Please design the lower of two double-ended wings for a hovering flapping craft; 20 a year. It rocks 17 times a second through 76 degrees on an upright 0.5 mm pin, with one blade hanging at each end. The air alone must twist the blades.

Datum: the pivot axis, at the middle height of the driving fork.

- Fork: 1.9 mm gap. Its 0.5 mm pin is 9 mm from the pivot, 11 degrees from the blade's direction, on the side away from the frame.
- Bearing faces: the frame at 1.3 mm below the datum, the other wing's hub at 1.85 mm above.
- Drive: its axis is 17.2 mm from the pivot and its pulley's top 7 mm below the datum. The driven blade closes to 13 degrees from it.
- Frame post: 1 mm square, 9.4 mm from the pivot on the opposite side.

The wing may sweep a 160 mm circle and hang 30 mm down. The rod pushes with up to 1.4 N.

A blade that twists in the air needs a stiff leading edge and a very thin trailing surface. Printed flat in resin, the wing gets both in one piece: the film is two layers, 0.04 mm in all, inside a 0.45 mm rim. A small wedge between rim and film guards against tearing.

The rod's moment is 1.4 × 9 = 12.6 N mm, half for each blade. The spar is 1.2 mm thick at the root, which gives at most 37 MPa, and tapers to 0.6 mm to save mass where it swings fastest.

The span is 143 mm and the blades are 27 mm deep. Toward the root the rim climbs. At 17 mm from the pivot, level with the drive, it is about 6 mm below the spar and so clears the top of the pulley. The far arm is set back 0.9 mm from the blades' line to pass the frame's post.

The hub reaches 1.1 mm down and 1.65 mm up, which leaves 0.2 mm of play at each face. Both pin holes are drilled 0.6 mm.

The model, in CadQuery:

```python
"""Wing."""

import math
import cadquery as cq

LEVER = 9
LOWER_SIDE, UPPER_SIDE = -1, 1  # the side of the frame, along x, on which each wing is driven
LEVER_ANGLE = {LOWER_SIDE: 11, UPPER_SIDE: 13}  # each wrist lies this much further from the frame than its blade, which keeps the links off their dead point
PIN_HOLE = 0.6
DRILL_STOCK = 0.01  # the holes close up by 0.1 or more in printing and are drilled to size; they are drawn just under the drill
LEAD_IN = 0.15
SPAN = 143
BEAM_W, BEAM_H, BEAM_EDGE = 1.2, 1.6, 0.3
HUB_D = 1.8
HUB_OUTER, HUB_INNER = 1.1, 1.65  # from the beam's middle toward the frame, and toward the other wing
HUB_H = HUB_OUTER + HUB_INNER
WRIST_BOSS_D = 1.6
FAR_ARM, FAR_BOSS_D = 9.8, 1.4  # the other arm ends in a blind boss
BLADE_SIDE = 0.7  # both blades lie on one line, this far beside the pivot and away from the crank
FAR_ARM_SIDE = -0.2  # the far arm is set back from that line, to pass the end post
SPAR_D, SPAR_TIP_D, RIM_D, ROOT_RIB_D = 1.2, 0.6, 0.45, 0.6
RIM_ARCS = [(14, 90), (20, 20), (9, 70), (56, 32), (70, 20)]  # radius and angle, from the spar round the tip to the root, where the rim passes over the pulley
SPAR_END = SPAN / 2 - RIM_D / 2 - RIM_ARCS[0][0]
FILM = 0.04  # two printed layers
FILM_CHAMFER = 0.2  # wedge between rim and film, against tearing
BLADE_ROOT = 13.5


def polar(radius, angle, z=0.0):
    return cq.Vector(radius * math.cos(math.radians(angle)), radius * math.sin(math.radians(angle)), z)


def pin_hole(body, at, diameter, length, lead_in=LEAD_IN):
    """Cuts an upright hole for a drill of that diameter, centred on at, with a lead-in at both ends."""
    radius = (diameter - DRILL_STOCK) / 2
    end = length / 2
    tool = (
        cq.Workplane("XZ")
        .polyline([
            (0, -end),
            (radius + lead_in, -end),
            (radius, -end + lead_in),
            (radius, end - lead_in),
            (radius + lead_in, end),
            (0, end),
        ])
        .close()
        .revolve(360, (0, 0, 0), (0, 1, 0))
        .translate(at)
    )
    return body.cut(tool)


def wing_holes(side):
    """The pivot hole and the wrist hole of one wing."""
    return [((0, 0, side * (HUB_OUTER - HUB_INNER) / 2), PIN_HOLE, HUB_H), (polar(LEVER, side * LEVER_ANGLE[side]).toTuple(), PIN_HOLE, BEAM_H)]


def rim_section(x, diameter):
    """A round rim across the span at x; its underside runs out in a wedge toward the film."""
    radius = diameter / 2
    reach = radius + FILM_CHAMFER
    touch = polar(radius, math.degrees(math.acos(radius / reach)))
    return (
        cq.Workplane(cq.Plane((x, 0, 0), (0, 0, -1), (1, 0, 0)))
        .moveTo(touch.x, touch.y)
        .threePointArc((-radius, 0), (touch.x, -touch.y))
        .lineTo(reach, 0)
        .close()
        .val()
    )


def rim_line(start, arcs):
    """The rim's middle line from start, through the middle and end points of the arcs."""
    line = cq.Workplane("XZ").moveTo(*start)
    for middle, end in arcs:
        line = line.threePointArc(middle, end)
    return line


def blade(neck):
    """Spar, rim and film of one blade, along +x and hanging toward -z; the spar starts at neck, on the beam."""
    place, way, arcs = cq.Vector(SPAR_END, 0, 0), 90, []
    for radius, angle in RIM_ARCS:
        center = place - polar(radius, way)
        middle = center + polar(radius, way - angle / 2)
        way -= angle
        place = center + polar(radius, way)
        arcs.append(((middle.x, middle.y), (place.x, place.y)))
    film = (
        rim_line((SPAR_END, 0), arcs)
        .lineTo(place.x, 0)
        .close()
        .extrude(FILM)
        .translate((0, FILM / 2, 0))
    )

    start = rim_section(neck.x, SPAR_D).translate(cq.Vector(0, neck.y, 0))
    root, end = rim_section(BLADE_ROOT, SPAR_D), rim_section(SPAR_END, SPAR_TIP_D)
    tip_radius, tip_angle = RIM_ARCS[0]
    tip_axis = cq.Vector(SPAR_END, 0, -tip_radius), cq.Vector(SPAR_END, 1, -tip_radius)
    tip = [rim_section(SPAR_END, SPAR_TIP_D + (RIM_D - SPAR_TIP_D) * k / 6).rotate(*tip_axis, tip_angle * k / 6) for k in range(7)]
    path = rim_line(arcs[0][1], arcs[1:]).wire().val()
    root_rib = cq.Workplane("XY").moveTo(place.x, 0).circle(ROOT_RIB_D / 2).extrude(place.y - ROOT_RIB_D)
    return (
        cq.Workplane(obj=cq.Solid.makeLoft([start, root, end], True))
        .union(cq.Workplane(obj=cq.Solid.makeLoft(tip)))
        .union(cq.Workplane(obj=cq.Solid.sweep(tip[-1], [], path)))
        .union(film)
        .union(root_rib)
    )


def beam(end):
    """One arm of the beam, from the pivot to end."""
    section = cq.Sketch().rect(BEAM_H, BEAM_W).vertices().fillet(BEAM_EDGE)
    return cq.Workplane(cq.Plane((0, 0, 0), (0, 0, 1), end.toTuple())).placeSketch(section).extrude(end.Length)


side = LOWER_SIDE

(hub, _, _), (wrist, _, _) = holes = wing_holes(side)
line = cq.Vector(0, side * BLADE_SIDE, 0)
near, far = cq.Vector(wrist[0], line.y, 0), cq.Vector(-FAR_ARM, side * FAR_ARM_SIDE, 0)
lug = ((near + cq.Vector(*wrist)) * 0.5).toTuple()
wing = (
    beam(near)
    .union(beam(far))
    .union(cq.Workplane("XY", origin=hub).cylinder(HUB_H, HUB_D / 2))
    .union(cq.Workplane("XY", origin=wrist).cylinder(BEAM_H, WRIST_BOSS_D / 2))
    .union(cq.Workplane("XY", origin=lug).box(WRIST_BOSS_D, abs(wrist[1] - near.y), BEAM_H))  # the lug that carries the wrist's boss
    .union(cq.Workplane("XY", origin=far.toTuple()).cylinder(BEAM_H, FAR_BOSS_D / 2))
    .union(blade(near - line).translate(line))
    .union(blade(line - far).rotate((0, 0, 0), (0, 0, 1), 180).translate(line))
)
for hole in holes:
    wing = pin_hole(wing, *hole)

result = wing
```
